An emergency stop on the side of a pallet car comes in a box 68 x 68 mm, fixed from behind by four M4 inserts, 54 mm apart lengthwise and 40 mm in height. The box can't be opened to reach the wall behind it, so it needs a carrier. The wall is flat steel with two M6 weld studs, one 48 mm above the other, in a line 52 mm to one side of the box's middle. A cable gland, 20 mm across, sticks out 16 mm from the box toward the studs, midway between them. People hit the button hard, toward the wall. Each car has two, so 120 are made a year for indoor use.

The carrier must let the box be screwed on from behind first, and then be fixed from the front. A flat plate that reaches past the box to the studs does both.

It is 98 x 72, cut by laser from S235. It backs the whole box with 2 mm to spare above and below, and runs 12 beyond the studs. Lying flat on the wall, it passes a blow on the button straight into the steel behind.

For that, the box's screws may not stand proud. Their four holes are countersunk to 9 mm from the back. The sink is 2.25 deep, so a 4 mm plate keeps 1.75 of straight hole under the heads.

The 8 mm stud holes clear the flange at each stud's root. Their nuts lie above and below the gland, so a spanner reaches them with the cable in place. The plate is tumbled and zinc plated.

The model, in FreeCAD:

```python
"""Stop bracket."""

import FreeCAD as App
import Part
from FreeCAD import Vector

STUD_HOLE = {5: 7, 6: 8, 8: 10}  # clears a weld stud's flange
STRIP_SINK = 9
STOP_W = 68
STOP_T = 4
STOP_SCREWS = (54, 40)
STOP_REACH = 52
STOP_STUDS = 48
CLEAR = {3: 3.2, 4: 4.5, 5: 5.5, 6: 6.6, 8: 9, 10: 11, 12: 13.5, 16: 17.5}


def make_stop_blank():
    """About the stop box."""
    length = STOP_W / 2 + STOP_REACH + 12
    width = STOP_W + 4
    blank = Part.makeBox(length, width, STOP_T, Vector(STOP_W / 2 - length, -width / 2, 0))
    corners = [e for e in blank.Edges if abs(e.CenterOfMass.z - STOP_T / 2) < 1e-6]
    blank = blank.makeFillet(4, corners)
    for y in (-STOP_STUDS / 2, STOP_STUDS / 2):
        blank = blank.cut(Part.makeCylinder(STUD_HOLE[6] / 2, STOP_T + 2, Vector(-STOP_REACH, y, -1)))
    return blank


bracket = make_stop_blank()
hole_r = CLEAR[4] / 2
sink_r = STRIP_SINK / 2
for x in (-STOP_SCREWS[0] / 2, STOP_SCREWS[0] / 2):  # the box's screws are sunk in its back
    for y in (-STOP_SCREWS[1] / 2, STOP_SCREWS[1] / 2):
        bracket = bracket.cut(Part.makeCylinder(hole_r, STOP_T + 2, Vector(x, y, -1)))
        # 90 degree countersink
        bracket = bracket.cut(Part.makeCone(sink_r, hole_r, sink_r - hole_r, Vector(x, y, 0)))

result = bracket
Part.show(result)
```
